The feed cylinder holds up the saw's bow through this bracket, which joins the rod's pin to the back of the drive box.

The box's rear face leans 35° from upright and looks backward and down. The pin's centre stands 127 mm from it, measured square to the face. From the foot of that line, seen from the saw's front, the face is free for 33 mm to the left, 59 mm to the right, 37 mm down the slope and 54 mm up.

The pin is 12 mm in diameter and 48 mm long. It is pressed into the bracket and turns in the rod's eye. It lies level, parallel to the bow's pivot, and so 35° off the face's normal. The rod comes from below; it is 20 mm in diameter, ends 13 mm above the pin and swings 7°.

At the cylinder's design pressure of 25 bar on a 50 mm bore, the rod pushes upward with 4.9 kN. Chips and coolant all round; 400 a year.

A level fork on a leaning face would take several welded pieces, each set at an angle. One grey iron sand casting gives the same shape, and 400 a year pay for its pattern and the cores between fork and foot, above and below the leg.

The fork has a 21 mm slot, open below, for the 20 mm rod. Each cheek is 13.5 mm thick, so the pin presses on the iron with 4900 / (2 x 13.5 x 12) = 15 N/mm². The slot's roof is 18 mm above the pin and clears the swinging rod end.

The leg and a web along its upper side form an angle in section, which resists the upward bending. The web stands at one edge, so the screw above the leg can still be reached.

The foot is 12 mm thick and about 80 x 91 mm. The push tips it about its upper edge, so it uses the whole height of the face. Of its three M8 screws, the lowest is 77 mm from that edge and holds about 3.2 kN.

The part in FreeCAD (millimetres):

```python
"""Cylinder bracket.

x runs to the right, seen from the saw's front, y up the slope of the box's face, and z square to it, into the box.
The face lies at z = -88, and the foot of the line from the pin's centre at (0, 194.7, -88).
"""

import math

import FreeCAD as App
import Part
from FreeCAD import Vector

X, Y, Z = Vector(1, 0, 0), Vector(0, 1, 0), Vector(0, 0, 1)
DRAFT, STOCK = 1.5, 3  # of the castings: degrees, and what is machined off a face
BED_Z = 675
LEAN_ANGLE = 35
BLADE_Y = 138
BLADE_T = 0.9
BLADE_MID = 11.5
WHEEL_D = 318
BLADE_N, BLADE_R = -43, WHEEL_D / 2 + BLADE_T / 2
FLANGE_BACK = -88
BEAM_V = (189, 249)
CYLINDER_Y = 482
CYLINDER_PIN = (825, 878)
CLEAR = {3: 3.4, 4: 4.5, 5: 5.5, 6: 6.6, 8: 9, 10: 11, 12: 13.5}

TILT = App.Placement(Vector(0, 0, BLADE_MID), App.Rotation(X, 90 - LEAN_ANGLE)) * App.Placement(
    Vector(0, BLADE_R, -BLADE_N), App.Rotation()
)
FORK = TILT.inverse() * App.Placement(
    Vector(0, CYLINDER_Y - BLADE_Y, CYLINDER_PIN[1] - BED_Z), App.Rotation()
)
CLEVIS_SCREWS = [
    Vector(x - CYLINDER_PIN[0], v, FLANGE_BACK - 12) for x, v in ((818, 232), (864, 200), (818, 172))
]


def outline(corners):
    """A wire through corners (point, radius)."""
    ends, arcs = [], []
    for i, (p, r) in enumerate(corners):
        if not r:
            ends.append((p, p))
            arcs.append(None)
            continue
        a = (corners[i - 1][0] - p).normalize()
        b = (corners[(i + 1) % len(corners)][0] - p).normalize()
        half = a.getAngle(b) / 2
        start, end = p + a * (r / math.tan(half)), p + b * (r / math.tan(half))
        middle = p + (a + b).normalize() * (r / math.sin(half) - r)
        ends.append((start, end))
        arcs.append(Part.Arc(start, middle, end).toShape())
    edges = []
    for i, arc in enumerate(arcs):
        edges.append(Part.LineSegment(ends[i - 1][1], ends[i][0]).toShape())
        if arc:
            edges.append(arc)
    return Part.Wire(edges)


def fork_point(y, z):
    """A point of the bracket, from the middle of the cylinder's pin."""
    return FORK.multVec(Vector(0, y, z))


def plate_outline(z, inset):
    x0, x1, y0, y1 = -25 + inset, 55 - inset, 158 + inset, BEAM_V[1] - inset
    return outline([(Vector(x, y, z), 5 - inset) for x, y in ((x0, y0), (x1, y0), (x1, y1), (x0, y1))])


def drafted_leg(section, left, sole):
    """A section extruded along x, whose sides narrow by 1 degree away from the sole."""
    body = Part.Face(outline(section)).extrude(X * 60).translated(X * -30)
    end = -250
    inset = (sole - end) * math.tan(math.radians(1))
    sides = Part.makePolygon([
        Vector(left, 100, sole),
        Vector(24, 100, sole),
        Vector(24 - inset, 100, end),
        Vector(left + inset, 100, end),
        Vector(left, 100, sole),
    ])
    return body.common(Part.Face(sides).extrude(Y * 200))


def cylinder_bracket_casting():
    plate, sole = FLANGE_BACK - 12, FLANGE_BACK + STOCK
    leg = [
        (Vector(0, 218, FLANGE_BACK), 0),
        (fork_point(-12, 32), 0),
        (fork_point(24, 32), 3),
        (fork_point(24, -16), 3),
        (fork_point(-24, -16), 3),
        (fork_point(-24, 18), 6),
        (Vector(0, 191, FLANGE_BACK), 0),
    ]
    web = [
        (Vector(0, BEAM_V[1] - 2, FLANGE_BACK), 0),
        (fork_point(20, 31), 0),
        (fork_point(-12, 20), 0),
        (Vector(0, 205, FLANGE_BACK), 0),
    ]
    inset = (sole - plate) * math.tan(math.radians(DRAFT))
    bracket = Part.makeLoft([plate_outline(sole, 0), plate_outline(plate, inset)], True, True)
    for section, left in ((leg, -22), (web, 9)):  # an angle in section
        bracket = bracket.fuse(drafted_leg(section, left, sole))
    bracket = bracket.removeSplitter().Solids[0]

    # the inside corners: around the foot on the plate, and between leg, web and fork
    corners = []
    for edge in bracket.Edges:
        c = edge.CenterOfMass
        foot = abs(c.z - plate) < 0.01 and -22 < c.x < 24 and 191 < c.y < BEAM_V[1] - 2
        angle = c.z < plate - 1 and abs(c.x) < 18 and 210 < c.y < 232.4
        if foot or angle:
            corners.append(edge)
    return bracket.makeFillet(2, corners)


bracket = cylinder_bracket_casting()
slot = Part.makeBox(60, 21, 34, Vector(-30, -10.5, -16))
pin = Part.makeCylinder(12 / 2, 48, Vector(0, -24, 0), Y)
for tool in (slot, pin):
    bracket = bracket.cut(tool.transformed(FORK.toMatrix()))
for place in CLEVIS_SCREWS:
    bracket = bracket.cut(Part.makeCylinder(CLEAR[8] / 2, 12, place, Z))
# the face that is machined
bracket = bracket.cut(Part.makeBox(100, 110, 10, Vector(-35, 150, FLANGE_BACK)))

result = bracket.removeSplitter()
Part.show(result)
```
